Under the floor of a charcoal fire bowl we need a drawer that catches the ash, at least half a litre. 30,000 a year.

Datum: the floor's underside, at the centre of its 220 x 130 mm opening (long side across). Two level lips carry the drawer. Their tops are 3.6 mm down, their inner edges 125.2 mm from the centre, with upright walls at 139.7 mm; they run 87 mm to front and back. Each lip has 2 mm high stops, 70 mm in front of and behind the centre, between 130.5 and 136.5 mm out.

The drawer should stop when shut and again after about 125 mm, then lift out. Four toes of the plate above hang 4.2 mm down, 105 mm to each side and up to 64 mm to front and back. A rail crosses 55 mm down, in front. The fire draws its air past the drawer. A pull is fixed to the front by two M4 screws 86 mm apart. Embers may fall in.

Embers rule out plastic, so it is drawn from 0.8 mm DC01 steel and given heat-resistant paint. The tray is 246 x 166 mm at the top, which overlaps the opening by 12 mm or more all round. At 21 mm deep it holds about 0.55 litre up to the notches in its back wall. Walls sloping 10 degrees and 22 mm plan corners let it draw cleanly.

A 7 mm flange rides on the lips, 4.8 mm on each side, and leaves 2.8 mm below the floor for air and for lifting over the stops.

The flange is narrow enough to pass inside the stops. Only a 15 mm long wing on each side, near the back, reaches out to 139 mm and meets them: 140 - 15 = 125 mm of travel. At that point 39 mm of flange is still on the lips.

Sliding out, the back wall would strike the plate's toes. Two notches, 16 mm wide and cut 5 mm below the flange, let them pass even with the drawer lifted.

The model, in CadQuery:

```python
"""Ash drawer."""

from math import cos, radians, sin
import cadquery as cq

M4_HOLE = 4.5
SHEET = 0.8
OPENING = (220, 130, 6)  # ash falls through it
FOOT_X = OPENING[0] / 2 - OPENING[2]
DRAWER_X, DRAWER_Y, DRAWER_R, DRAWER_H, DRAWER_DRAFT = 123, 83, 22, 21, 10
DRAWER_FLANGE, DRAWER_BLEND, DRAWER_TRAVEL = 7, 2.5, 125
WING_W, WING_R = 9, 4  # a wing on each side of the flange runs between the runner's two stops
PASS_W, PASS_H, PASS_R = 16, 6, 2  # notches in the back wall pass the charcoal plate's toes
STOP_Y = 70
WING_X = DRAWER_X + DRAWER_FLANGE + WING_W
PULL_SCREW_X = 43
PULL_DOWN = 10
SIDES = (-1, 1)


def drawer_form(k):
    """All that lies above the drawer's underside (k = 0) or above its inside (k = SHEET); the flange's underside is z = 0."""
    inset = k * (1 - sin(radians(DRAWER_DRAFT))) / cos(radians(DRAWER_DRAFT))
    mouth = (
        cq.Sketch()
        .rect(2 * (DRAWER_X - inset), 2 * (DRAWER_Y - inset))
        .vertices()
        .fillet(DRAWER_R - inset)
    )
    tray = (
        cq.Workplane(cq.Plane(origin=(0, 0, k), xDir=(1, 0, 0), normal=(0, 0, -1)))
        .placeSketch(mouth)
        .extrude(DRAWER_H, taper=DRAWER_DRAFT)
    )
    flange = (
        cq.Workplane("XY", origin=(0, 0, k))
        .rect(2 * (DRAWER_X + DRAWER_FLANGE), 2 * (DRAWER_Y + DRAWER_FLANGE))
        .extrude(DRAWER_FLANGE)
        .edges("|Z")
        .fillet(DRAWER_R + DRAWER_FLANGE)
    )
    wings = (
        cq.Workplane("XY", origin=(0, DRAWER_TRAVEL / 2, k))
        .rect(2 * WING_X, 2 * STOP_Y - DRAWER_TRAVEL)
        .extrude(DRAWER_FLANGE)
        .edges("|Z")
        .fillet(WING_R)
    )
    # the edges where the tray's walls meet the flange's underside
    neck = cq.selectors.BoxSelector(
        (-DRAWER_X - 1, -DRAWER_Y - 1, k - 0.1),
        (DRAWER_X + 1, DRAWER_Y + 1, k + 0.1),
        boundingbox=True,
    )
    return (
        tray.union(flange.union(wings))
        .edges(neck)
        .fillet(DRAWER_BLEND + k)
        .faces("<Z")
        .edges()
        .fillet(DRAWER_BLEND + SHEET - k)
    )


PULL_PLACE = cq.Location((0, -DRAWER_Y, 0), (90 + DRAWER_DRAFT, 0, 0)) * cq.Location((0, -PULL_DOWN, 0))

pull_holes = (
    cq.Workplane(cq.Plane(PULL_PLACE))
    .pushPoints([(s * PULL_SCREW_X, 0) for s in SIDES])
    .circle(M4_HOLE / 2)
    .extrude(2 * SHEET, both=True)
)

passes = (
    cq.Workplane("XZ")
    .pushPoints([(s * FOOT_X, SHEET) for s in SIDES])
    .rect(PASS_W, 2 * PASS_H)
    .extrude(-DRAWER_Y - DRAWER_FLANGE)
    .edges("|Y")
    .fillet(PASS_R)
)

drawer = drawer_form(0).cut(drawer_form(SHEET)).cut(pull_holes).cut(passes)

result = drawer
```
